In the back of a robot's elbow, a motor turns the forearm's hollow drive tube through one spur pair. This is the driven wheel. Distances run forward from the rear face of the teeth.

The pinion has 40 teeth of module 2.5 on a 22 mm face, 155 mm off the axis. The tube is 45 mm in diameter, begins at 28 mm and has a 6 × 6 × 20 key centred at 42 mm. The wheel must also hold it endways. A 60 × 95 × 18 bearing in the housing wall, from 32 to 50 mm, carries wheel and tube.

A second wheel runs just behind, at its own speed. Its 45 mm hub reaches in to 25 mm and needs support here from a 45 × 68 × 12 bearing.

The gear room is 222 mm wide, and its front wall is at 30 mm. Peak torque is 52 N m at up to 1,160 rpm, in fluid grease.

With 155 mm between the axes and 40 teeth on the pinion, the wheel has 84 teeth. It is 215 mm over the tips, which leaves 3.5 mm to the walls on either side.

The rear face has a 68 mm seat, 12 deep, for the second wheel's bearing. Beyond it a 61 mm bore goes on to 26 mm, so the other hub ends 1 mm short of the step.

In front, a 70 mm shoulder meets the housing bearing at 32 mm. The 60 mm hub carries its inner ring and has a circlip groove beyond it. The hub runs on to 72 mm, so the tube is held over 44 mm. A key drives it and an M6 set screw stops it sliding. At 52 N m the key presses with 2.3 kN / (14 × 2.5) = 66 MPa.

It is turned, hobbed and broached from 16MnCr5, then case-hardened and ground, because teeth and bearing seats share one piece.

The part in build123d (millimetres):

```python
"""J4 wheel."""

import math
from typing import NamedTuple
from build123d import *

LEAD = 0.5  # lead-in chamfer
RING_PLAY = 0.025  # round the ring of a bearing that slides into its seat or is glued there
GRIP = 0.012
CLIP_PLAY = 0.15  # between a circlip and what it holds
PITCH = {3: 0.5, 4: 0.7, 5: 0.8, 6: 1, 8: 1.25, 10: 1.5, 12: 1.75, 16: 2, 24: 3}
KEYWAY = {5: (5, 3, 2.3), 6: (6, 3.5, 2.8), 10: (8, 5, 3.3)}  # DIN 6885 by width: height, depth in shaft, depth in hub
BACKLASH = 0.05
LEFT = (0, 1, 0)
FRONT = (1, 0, 0)
BACK = (-1, 0, 0)


class Holes(NamedTuple):
    """Like holes that enter a face at spots (u, v) and run against its normal."""
    face: Plane
    spots: list
    d: float
    depth: float
    kind: str = "drilled"  # or "tapped", "reamed"
    through: bool = False
    sink: tuple = (0, 0)  # counterbore: diameter, depth
    fine: float = 0  # a fine thread's pitch

    @property
    def pitch(self):
        return self.fine or PITCH[self.d]

    @property
    def core_d(self):
        """Tapping drill."""
        return round(self.d - self.pitch + 0.001, 1)


CENTRE_BEARING = (120, 150, 16)
REAR_MODULE = 2.5
REAR_TEETH = (40, 84)
REAR_W = 22
J4_WHEEL_X = -196
J4_BEARING, J4_BEARING_X, QUILL_BEARING = (60, 95, 18), -164, (45, 68, 12)  # 6012, 6909
TAIL_BEARING = (50, 72, 12)
J4_TUBE = (45, 35, -168, 742)
SMALL_BEARING = (25, 37, 7)


def facing(way, x=0, y=0, z=0):
    """The plane through a point with that normal. Its u is x, or y if it faces along x."""
    return Plane((x, y, z), x_dir=LEFT if way[0] else FRONT, z_dir=way)


def polar(r, angle):
    return r * math.cos(math.radians(angle)), r * math.sin(math.radians(angle))


def both(size):
    return -size, size


def tapped(face, spots, size, depth, through=False, fine=0):
    return Holes(face, spots, size, depth, "tapped", through, fine=fine)


def drill(*sets):
    """Cuts the holes from the part being built. Blind threads are drilled three pitches deeper."""
    cutters = []
    for h in sets:
        steps = [(h.sink[0] / 2, h.sink[1])] * bool(h.sink[1]) + [(h.d / 2, h.depth + h.through)]
        if h.kind == "tapped" and not h.through:
            steps.append((h.core_d / 2, h.depth + 3 * h.pitch))
        tops = [-0.5] + [depth for _, depth in steps]
        side = [p for (r, depth), top in zip(steps, tops) for p in ((r, -top), (r, -depth))]
        cutter = turned([(0, 0.5), *side, (0, -tops[-1])])
        cutters += [h.face.location * Pos(u, v) * cutter for u, v in h.spots]
    add(cutters, mode=Mode.SUBTRACT)


def chamfered(points):
    """Corners (r, z) or (r, z, chamfer) of a closed profile, as plain points."""
    out = []
    for before, p, after in zip(points[-1:] + points[:-1], points, points[1:] + points[:1]):
        if len(p) == 2:
            out.append(p)
            continue
        for q in (before, after):
            share = p[2] / math.dist(p[:2], q[:2])
            out.append((p[0] + (q[0] - p[0]) * share, p[1] + (q[1] - p[1]) * share))
    return out


def turned(points, plane=Plane.XY, rounds=()):
    """A profile (r, z) revolved about the plane's normal. rounds: (r, z, radius) of corners to blend."""
    with BuildPart() as part:
        with BuildSketch(Plane.XZ) as profile:
            Polygon(*chamfered(list(points)), align=None)
            for r, z, radius in rounds:
                fillet(profile.vertices().sort_by_distance((r, z, 0))[0], radius)
        revolve(axis=Axis.Z)
    return part.part.transform_shape(Matrix(plane.location.wrapped.Transformation()))


def outline(points, radii=0):
    """A polygon with rounded corners: one radius for all, or one for each."""
    with BuildSketch() as sketch:
        Polygon(*points, align=None)
        for p, radius in zip(points, radii if isinstance(radii, (list, tuple)) else [radii] * len(points)):
            if radius:
                fillet(sketch.vertices().sort_by_distance(p)[0], radius)
    return sketch.sketch


def oblong(u0, u1, v0, v1, radius=0):
    return outline([(u0, v0), (u1, v0), (u1, v1), (u0, v1)], radius)


def prism(sketch, plane, start, end, taper=0):
    """A sketch on the plane, extruded from start to end along its normal; with taper it narrows toward end."""
    face = sketch.face()
    face = face if face.normal_at().Z * (end - start) > 0 else -face
    with BuildPart() as part:
        extrude(plane.offset(start).location * face, abs(end - start), taper=taper)
    return part.part


CIRCLIPS = {15: (14.3, 1), 25: (23.9, 1.2), 45: (42.5, 1.75), 60: (57, 2)}  # DIN 471 by shaft: groove, thickness


def groove(d, z, r=None):
    """The corners of the groove for a circlip that holds a face at z."""
    (root, t), z = CIRCLIPS[d], z + CLIP_PLAY
    return [(r or d / 2, z), (root / 2, z), (root / 2, z + t + 0.1), (r or d / 2, z + t + 0.1)]


def keyway(d, width, start, end, play=0):
    add(prism(oblong(0, d / 2 + KEYWAY[width][2], *both((width + play) / 2)), Plane.XY, start, end), mode=Mode.SUBTRACT)


def set_screw_hole(hub_d, bore, z, size=6):
    return tapped(facing(BACK, -hub_d / 2, 0, z), [(0, 0)], size, (hub_d - bore) / 2 + 1, True)


def half_tooth(module, teeth, r):
    """Half the angle, in radians, that an involute tooth of 20 degrees covers at radius r."""
    pitch, alpha = module * teeth / 2, math.radians(20)
    beta = math.acos(min(1, pitch * math.cos(alpha) / r))
    return (math.pi * module / 2 - BACKLASH) / (2 * pitch) + math.tan(alpha) - alpha - math.tan(beta) + beta


def cut_teeth(module, teeth, start, end):
    """Cuts the gaps into the blank being built; a tooth stands on +x."""
    root, tip = module * (teeth / 2 - 1.25), module * (teeth / 2 + 1) + 0.5
    foot = max(root, module * teeth / 2 * math.cos(math.radians(20)))
    at = lambda r, side: polar(r, 180 / teeth + side * (180 / teeth - math.degrees(half_tooth(module, teeth, r))))
    with BuildSketch() as gap:
        with BuildLine():
            for side in both(1):
                ThreePointArc(at(foot, side), at((foot + tip) / 2, side), at(tip, side))
            Line(at(tip, -1), at(tip, 1))
            Polyline(*[at(foot, -1)] * (foot > root), at(root, -1), at(root, 1), *[at(foot, 1)] * (foot > root))
        make_face()
    cutter = prism(gap.sketch, Plane.XY, start - 0.1, end + 0.1)
    add([Rot(0, 0, 360 * k / teeth) * cutter for k in range(teeth)], mode=Mode.SUBTRACT)


class Gear(NamedTuple):
    profile: list
    module: float
    teeth: int
    face: tuple  # the teeth, from and to
    keyway: tuple = ()  # bore, width, from, to, and play if it has any
    holes: tuple = ()


def tip_r(module, teeth):
    return module * (teeth / 2 + 1)


CENTRE_HUB_D, J4_HUB_D, J5_HUB_D, TAIL_HUB_D, SMALL_HUB_D = (sizes[0] + GRIP for sizes in (CENTRE_BEARING, J4_BEARING, QUILL_BEARING, TAIL_BEARING, SMALL_BEARING))
WHEEL_R = tip_r(REAR_MODULE, REAR_TEETH[1])
J4_SHOULDER, J4_HUB, J4_SEAT_D = J4_BEARING_X - J4_WHEEL_X, 72, QUILL_BEARING[1] + RING_PLAY
J4_WHEEL = Gear([(J4_SEAT_D / 2, 0, LEAD), (WHEEL_R, 0), (WHEEL_R, REAR_W), (35, REAR_W), (35, J4_SHOULDER), (J4_HUB_D / 2, J4_SHOULDER),
                 *groove(60, J4_SHOULDER + J4_BEARING[2], J4_HUB_D / 2), (J4_HUB_D / 2, J4_HUB, 1), (J4_TUBE[0] / 2, J4_HUB, LEAD), (J4_TUBE[0] / 2, 26), (30.5, 26),
                 (30.5, QUILL_BEARING[2]), (J4_SEAT_D / 2, QUILL_BEARING[2])],
                REAR_MODULE, REAR_TEETH[1], (0, REAR_W), (J4_TUBE[0], 6, 26, J4_HUB), (set_screw_hole(J4_BEARING[0], J4_TUBE[0], J4_HUB - 10),))
gear = J4_WHEEL

with BuildPart() as part:
    add(turned(gear.profile))
    cut_teeth(gear.module, gear.teeth, *gear.face)
    if gear.keyway:
        keyway(*gear.keyway)
    if gear.holes:
        drill(*gear.holes)

result = part.part
```
